- Keeps dust out of a small sensor cap, and comes off by hand or with a screwdriver when a switch is reset.
- Datum: the cap's mouth, z up.
- Cap: 45 mm outside, bore 30.1, with a catch groove of 31.1 mm diameter from z = −10 to −8.
- Two nuts, 8 mm wide, lie against the bore at +x and −x between z = −8 and −2. Each slides 15 degrees either way and must stay free.
- A turning collar of 21 mm diameter reaches z = −4.5.
- Switch holders outside the cap end at z = −0.2.
- Robot vibration, 5 to 60 °C.
- 300 a year, so no mould.

Snapping in needs a springy material, and this volume doesn't pay for a mould, so the lid is turned from black acetal rod and then milled.

A skirt 10 mm long and about 1 mm thick enters the bore. Its bead stands 0.35 mm proud of the bore and drops into the catch groove. Slits 3 mm wide divide the skirt into fingers. Bending 0.35 mm over about 8.3 mm strains them 1.5 × 0.95 × 0.35 / 8.3² = 0.7%, which acetal takes repeatedly. The bead has a lead-in below and a 45-degree ramp above, so it releases when the rim is prised.

At +x and −x the skirt is missing over a width of 17.6 mm, which leaves the nuts their full travel.

The rim is 46.5 mm, 0.75 beyond the cap all round for a fingernail or blade. The crown has six ribs round it and a shallow field on top.

The part in FreeCAD (millimetres):

```python
"""Cap lid. Its slit skirt snaps into the cap's mouth, and lets go when the rim is prised up."""

import math
import FreeCAD as App
import Part
from FreeCAD import Vector

SIDES = (-1, 1)
CAP_H = 30.5
CAP_BORE = 30.1
CATCH_Z = 20.5
CATCH_W = 2
CATCH = 0.35
LID_D, LID_T, LID_RIM_T, LID_CROWN_D = 46.5, 2.3, 1.6, 40
LID_SKIRT, LID_WALL, LID_SLIT_W, LID_SLIT_DEPTH, LID_GAP = 10, 1, 3, 9.8, 17.6  # the gap leaves the slide nuts free
LID_SLITS = [side * 90 + a for side in SIDES for a in (-30, 0, 30)]
LID_RIBS, LID_RIB_W, LID_FIELD, LID_CORNER_R = 6, 2, (18, 10, 0.5), 1.8


def polar(r, angle):
    return Vector(r * math.cos(math.radians(angle)), r * math.sin(math.radians(angle)), 0)


def turned(outline):
    """A solid of revolution about z from (radius, z) corners."""
    points = [Vector(r, 0, z) for r, z in outline]
    section = Part.Face(Part.makePolygon(points + points[:1]))
    return section.revolve(Vector(0, 0, 0), Vector(0, 0, 1), 360)


def lid_skirt_profile():
    """(radius, z) up the skirt's outside: lead-in, bead, a ramp of 45 degrees to let go, neck."""
    neck, bead, top = CAP_BORE / 2 - 0.05, CAP_BORE / 2 + CATCH, CATCH_Z + CATCH_W - CAP_H
    return [(neck - 0.2, -LID_SKIRT), (bead, top - CATCH - 0.4), (bead, top - CATCH), (neck, top + 0.05), (neck, 0)]


def crown_outline():
    r, half = LID_CROWN_D / 2, LID_RIB_W / 2
    # centre of the fillet between the crown's circle and a rib's side
    angle = math.degrees(math.asin((half + LID_CORNER_R) / (r + LID_CORNER_R)))
    centre = polar(r + LID_CORNER_R, angle)
    on_crown = polar(r, angle)
    middle = centre + polar(LID_CORNER_R, 225 + angle / 2)
    on_rib = Vector(centre.x, half, 0)
    tip = Vector(math.sqrt((LID_D / 2) ** 2 - half ** 2), half, 0)

    def below(p):
        return Vector(p.x, -p.y, 0)

    pitch = 360 / LID_RIBS
    rib = [
        Part.Arc(below(on_crown), below(middle), below(on_rib)).toShape(),
        Part.LineSegment(below(on_rib), below(tip)).toShape(),
        Part.Arc(below(tip), Vector(LID_D / 2, 0, 0), tip).toShape(),
        Part.LineSegment(tip, on_rib).toShape(),
        Part.Arc(on_rib, middle, on_crown).toShape(),
        Part.Arc(on_crown, polar(r, pitch / 2), polar(r, pitch - angle)).toShape(),
    ]
    edges = [e.rotated(Vector(0, 0, 0), Vector(0, 0, 1), i * pitch) for i in range(LID_RIBS) for e in rib]
    return Part.Face(Part.Wire(edges))


def field_pocket():
    length, width, depth = LID_FIELD
    box = Part.makeBox(length, width, depth, Vector(-length / 2, -width / 2, LID_T - depth))
    corners = [e for e in box.Edges if e.BoundBox.XLength < 0.01 and e.BoundBox.YLength < 0.01]
    return box.makeFillet(LID_CORNER_R, corners)


inside = CAP_BORE / 2 - LID_WALL
lid = turned([(0, 0), (inside, 0), (inside, -LID_SKIRT), *lid_skirt_profile(), (LID_D / 2, 0), (LID_D / 2, LID_RIM_T), (0, LID_RIM_T)])

lid = lid.cut(Part.makeBox(LID_D, LID_GAP, LID_SLIT_DEPTH, Vector(-LID_D / 2, -LID_GAP / 2, -LID_SKIRT)))
slit = Part.makeBox(2 * LID_SLIT_W, LID_SLIT_W, LID_SLIT_DEPTH, Vector(CAP_BORE / 2 - LID_SLIT_W, -LID_SLIT_W / 2, -LID_SKIRT))
for a in LID_SLITS:
    lid = lid.cut(slit.rotated(Vector(0, 0, 0), Vector(0, 0, 1), a))

crown = crown_outline().translated(Vector(0, 0, LID_RIM_T)).extrude(Vector(0, 0, LID_T - LID_RIM_T))
lid = lid.fuse(crown)
lid = lid.cut(field_pocket())

result = lid
Part.show(result)
```
